We need a part that holds a gearmotor between two decks of a small robot car, 20,000 a year. Take the middle of the gap between the decks as datum. The decks are 1.5 mm sheet with facing surfaces 11.5 mm above and below it. Each has two slots for this part, 5.2 x 1.7 mm with 0.4 mm corner radii, side by side with centres 10 mm apart. Nothing may stand proud of the decks' outer faces.

The gearbox has a flat side, 22.5 mm high and centred on the datum, with two 3.1 mm through holes 17.3 mm apart, one above the other. It is 18.8 mm thick. Screws up to 25 mm long come through from its far side, and the nuts sit on your part. The motor twists the joint with 0.08 N m in the plane of that flat side. A hand on the car puts 18 N upward on the wheel, 27 mm out from your part and 20.5 mm ahead of the holes. Indoor use.

A flat plate does the whole job: the decks trap it, so it needs no bends and no screws of its own. I blank it from 1.5 mm 5052-H32, which enters the 1.7 mm slots with 0.2 mm of play, and anodise it.

The plate is 14.4 mm wide and 26 mm high. At each end two tabs, 4.4 mm wide, stand in the slots and finish flush with the decks' outer faces. They leave 0.4 mm at each side, so they miss the slots' corner radii. Between them a shoulder at 23 mm height carries the deck.

The nuts decide the screw size. An M3 nut's corners would reach 11.8 mm from the datum, into the decks. M2.5 nuts on holes 17 mm apart reach 11.4 mm and clear at any angle. The gearbox's 3.1 mm holes have room for that pitch. My holes are 2.7 mm.

The wheel load makes 18 × 27 / 24.5 = 20 N across each pair of tabs and 18 × 20.5 / 24.5 = 15 N along them, which is little for this section.

The model, in CadQuery:

```python
"""Motor bracket, drawn lying flat: its height runs along y, with the datum at y = 0."""

import cadquery as cq

SIDES = (-1, 1)
SHEET = 1.5
BAY = 23
CORNER = 0.4  # radius of punched corners
BRACKET_W = 14.4
TAB_W = 4.4
BOLT_HOLE = 2.7
BOLT_PITCH = 17

bracket = (
    cq.Workplane("XY")
    .rect(BRACKET_W, BAY + 2 * SHEET)
    .extrude(SHEET)
    .pushPoints([(0, side * (BAY / 2 + SHEET)) for side in SIDES])
    .rect(BRACKET_W - 2 * TAB_W, 2 * SHEET)
    .cutThruAll()
    .edges("|Z")
    .fillet(CORNER)
    .pushPoints([(0, side * BOLT_PITCH / 2) for side in SIDES])
    .circle(BOLT_HOLE / 2)
    .cutThruAll()
)

result = bracket
```
